A robot's squeegee must roll a few degrees to follow the floor, and this piece is its bearing block. It sits inside a stainless channel 103 mm wide, whose 4 mm sides are pulled against it by M6 x 16 screws with 1.6 mm washers. From the block's middle, the screws are 11 mm ahead and 11 behind, level with the roll axis. That axis runs lengthwise through the middle: a shoulder screw 12 in diameter and 40 long, in two flanged bushes of 14 outside, 11 long, with 0.9 mm flanges. The blades hang 71 mm behind the middle and can see 830 N up or down. Dirty water and detergent reach everything. We build 200 a year.

Flat bar of 6061-T6, 25 mm high, leaves 5.5 mm over and under the 14 mm bore. It is sawn, and both ends are milled because their distance matters: 102.4 mm leaves 0.3 mm a side, which the screws draw in without bending the channel much. Edges broken by 1 mm lead it in.

The length of 38 mm, with two bush flanges, makes 39.8 on a 40 mm shoulder, so the pin can be tight while the roll stays free. Neither a saw nor the bar's own width holds that 0.2 mm, so the two faces under the flanges are milled too, to 38 mm with nothing over and at most 0.1 under. The bushes' centres are 27 mm apart. 830 N at 71 mm loads one with 2,180 + 415 N, or about 20 MPa on 12 × 11 mm, which a polymer bush stands. The threads are 14 mm deep, more than the screws reach. Anodising guards against the detergent, with the fits masked.

The model, in CadQuery:

```python
"""Roll block. Clamped between the arm's flanges; its bushes carry the roll pin."""

import cadquery as cq

SIDES = (-1, 1)
FORK = 100
FORK_T = 4
LINK_GAP = 1.5
ROLL_D = 12
ROLL_L = 40
CARRIER_Y = 152
BLOCK_H = 25
PITCH_SCREWS = (121, 143)
BLOCK_PLAY, BLOCK_LEAD_IN = 0.3, 1  # at each end; the screws draw the flanges in
PITCH = {3: 0.5, 4: 0.7, 5: 0.8, 6: 1, 8: 1.25}
CORE = {3: 2.5, 4: 3.3, 5: 4.2, 6: 5, 8: 6.8}


def tapped_hole(body, size, depth, plane, points):
    """Blind, against the plane's normal, drilled three pitches deeper."""
    return (
        body.copyWorkplane(cq.Workplane(plane))
        .pushPoints(points)
        .cboreHole(CORE[size], size, depth, depth + 3 * PITCH[size])
    )


ARM_HALF = FORK / 2 + LINK_GAP + FORK_T
BLOCK_W = 2 * (ARM_HALF - FORK_T - BLOCK_PLAY)
BLOCK_L = ROLL_L - 2
BLOCK_THREAD = 14
BLOCK_Y = CARRIER_Y - ROLL_L / 2

block = (
    cq.Workplane("XY")
    .box(BLOCK_W, BLOCK_L, BLOCK_H)
    .edges("|Z")
    .chamfer(BLOCK_LEAD_IN)
    .faces("<Y")
    .workplane(origin=(0, 0, 0))
    .hole(ROLL_D + 2)
)

for k in SIDES:
    end = cq.Plane(origin=(k * BLOCK_W / 2, 0, 0), xDir=(0, 1, 0), normal=(k, 0, 0))
    block = tapped_hole(block, 6, BLOCK_THREAD, end, [(y - BLOCK_Y, 0) for y in PITCH_SCREWS])

result = block
```
